On the lid of a wall-climbing crawler, a small camera of about 80 g with its case must look down at a tank seal, and this bracket holds it outdoors, in sun and in oil vapour that can explode (Zone 1), on twelve machines a year. The lid has three M3 threads in a row, at 0, 38 and 63 mm from the foremost one. The case hangs by its flat roof, tilted 26° from the lid's normal, from two M3 threads 1 and 31 mm behind that first one, both 24.6 mm below the row and 32.1 mm above the lid, and a 4 mm lead leaves the roof square to it, 1 mm behind the first thread, 19.4 mm below the row and 21.3 mm above the lid.

With 80 g to carry, strength is no issue; a steady picture and the odd angle are. Printed in nylon powder, foot, tilted arm, gusset and lead spout are one piece, and at twelve a year no tool would pay. The powder must be an antistatic grade, for plain nylon can hold a charge and spark in that vapour.

The foot is a bar of 75 x 16 x 4 mm over the three lid threads. From its lower edge rises an arm 44 mm wide and 3.5 mm thick, leaning 26° toward the seal, so the case lies flat on it and needs no adjustment. Two 3.4 mm holes take the case's screws.

A plain arm would nod as the crawler rolls, so a 3 mm gusset ties it to the foot on the side away from the camera and reaches 26 mm up it. The lead leaves through a 5 mm hole in a tapered spout, 8 mm tall, which guides it square off the arm and keeps it from bending at the case.

The model, in build123d:

```python
"""Camera bracket, in the crawler's frame: X runs toward the tail, Y up the wall and Z out of the lid.

The lid's top lies at Z = 126, and the foremost of its three threads at X = -106, Y = -63.
"""

import math
from functools import cache
from build123d import *

OUT = (0, 0, 1)
AFT = (1, 0, 0)
ON = (Align.CENTER, Align.CENTER, Align.MIN)
CLEAR = {3: 3.4, 4: 4.5, 5: 5.5, 6: 6.6}
LID_TOP = 126
BRACKET_SCREWS = [(-43, -63), (-68, -63), (-106, -63)]
ARM_TILT, ARM_W, ARM_L, ARM_T, BAR_T = 26, 44, 40, 3.5, 4
ARM = Plane((-90, -70, LID_TOP + BAR_T), x_dir=AFT, z_dir=(0, math.cos(math.radians(ARM_TILT)), math.sin(math.radians(ARM_TILT))))
CASE_SCREWS = [(-15, -33), (15, -33)]
CASE_LEAD = (-15, -21)
CASE_LEAD_D = 5


def facing(at, way, x=None):
    return Plane(at, x_dir=x, z_dir=way).location


def turned(*points):
    """Revolves a profile of (radius, z) points about Z."""
    with BuildPart() as solid:
        with BuildSketch(Plane.XZ):
            Polygon(*points, align=None)
        revolve(axis=Axis.Z)
    return solid.part


def block(x, y, z):
    """A box between two X, two Y and two Z."""
    return Solid.make_box(*(max(span) - min(span) for span in (x, y, z)), Plane((min(x), min(y), min(z))))


@cache
def plain(d, depth):
    return turned((0, 0), (d / 2, 0), (d / 2, -depth), (0, -depth))


def holes(cutter, places):
    with Locations(*places):
        add(cutter, mode=Mode.SUBTRACT)


def on_top(points, z):
    return [facing((x, y, z), OUT) for x, y in points]


x, y, _ = ARM.origin
with BuildPart() as bracket:
    with BuildSketch(ARM):
        with Locations((0, (2 - ARM_L) / 2)):
            RectangleRounded(ARM_W, ARM_L + 2, 1.5)
    extrude(amount=-ARM_T)
    with BuildSketch(Plane.YZ.offset(x - 7)):  # gusset
        end = ARM.from_local_coords((0, -26, -1))
        Polygon((y, LID_TOP + 1), (y + 15, LID_TOP + 1), (y + 15, LID_TOP + BAR_T), (end.Y, end.Z), align=None)
    extrude(amount=3)
    add(block((x - ARM_W / 2, BRACKET_SCREWS[0][0] + 6), (y - 1, y + 15), (LID_TOP, LID_TOP + BAR_T)))
    split(bisect_by=Plane.XY.offset(LID_TOP))
    with Locations(ARM.location * Pos(*CASE_LEAD)):  # a spout for the camera's lead
        Cone(5.5, 4, 8, align=ON)
    holes(plain(CASE_LEAD_D, 8 + ARM_T), [ARM.location * Pos(*CASE_LEAD, 8)])
    holes(plain(CLEAR[3], ARM_T), [ARM.location * place for place in on_top(CASE_SCREWS, 0)])
    holes(plain(CLEAR[3], BAR_T), on_top(BRACKET_SCREWS, LID_TOP + BAR_T))

result = bracket.part
```
